Through this window in a centrifuge's lid the user sees whether the rotor has stopped.

The lid is a steel plate below and a plastic shell above, screwed together:
- plate: 18 mm hole;
- shell: 3 mm thick, 26.3 mm hole on the same axis;
- from the plate's top to the shell's outer face: 31.5 mm.

The window must finish flush with the shell, let no one push it in or pull it out, and need no fixings of its own. The view should use the plate's whole hole. It is wiped with 70% ethanol, at 5 to 40 °C. Number needed: 1,500 a year.

The two lid halves can trap the part, so I make it a cup standing upside down between them. It is injection moulded in smoked polycarbonate, which is tough and clear enough to see movement through.

The top is a 26 mm disc, 3 mm thick, that fills the shell's hole with 0.15 mm all round and ends flush. Below it the body widens to 28.8 mm. That shoulder can't pass the shell, and the 30 mm foot rests on the plate, so it moves neither way. Total height is 31.5 mm.

The inside tapers from 24 mm at the foot to 22 mm, with a 2 mm radius under the window. This leaves a flat view of 18 mm, equal to the plate's hole. Side walls are 3 to 3.4 mm, close to the window's thickness, so the part cools evenly. The outside tapers by 1.2° and the inside by 2°, for release from the mould.

The part in OpenSCAD (millimetres):

```openscad
// Sight port.

$fn = 96;

WALL = 3;
LID_Z = 276;
ARMOUR = 3;  // steel plate under the shell
CROWN_Z = 310.5;
PORT_D = 26;
PORT_FLANGE = 30;
PORT_BORE = 22;
PORT_FILLET = 2;  // between bore and ceiling

high = CROWN_Z - LID_Z - ARMOUR;
ceiling = high - WALL;

port_outside = [
    [PORT_FLANGE / 2, 0],
    [PORT_FLANGE / 2 - 0.6, high - WALL],
    [PORT_D / 2, high - WALL],
    [PORT_D / 2, high],
    [0, high]
];

// The bore widens by 1 in radius from the ceiling down to the open end
lean = atan(1 / ceiling);
fillet_x = PORT_BORE / 2 + PORT_FILLET / ceiling - PORT_FILLET / cos(lean);
fillet_z = ceiling - PORT_FILLET;
fillet_steps = 24;

port_inside = concat(
    [[0, ceiling]],
    [for (i = [0 : fillet_steps])
        let (a = 90 + (lean - 90) * i / fillet_steps)
        [fillet_x + PORT_FILLET * cos(a), fillet_z + PORT_FILLET * sin(a)]],
    [[PORT_BORE / 2 + 1, 0]]
);

// Body of revolution about z from (radius, z) corners.
module turned(points) {
    rotate_extrude()
        polygon(points);
}

module port() {
    turned(concat(port_outside, port_inside));
}

port();
```
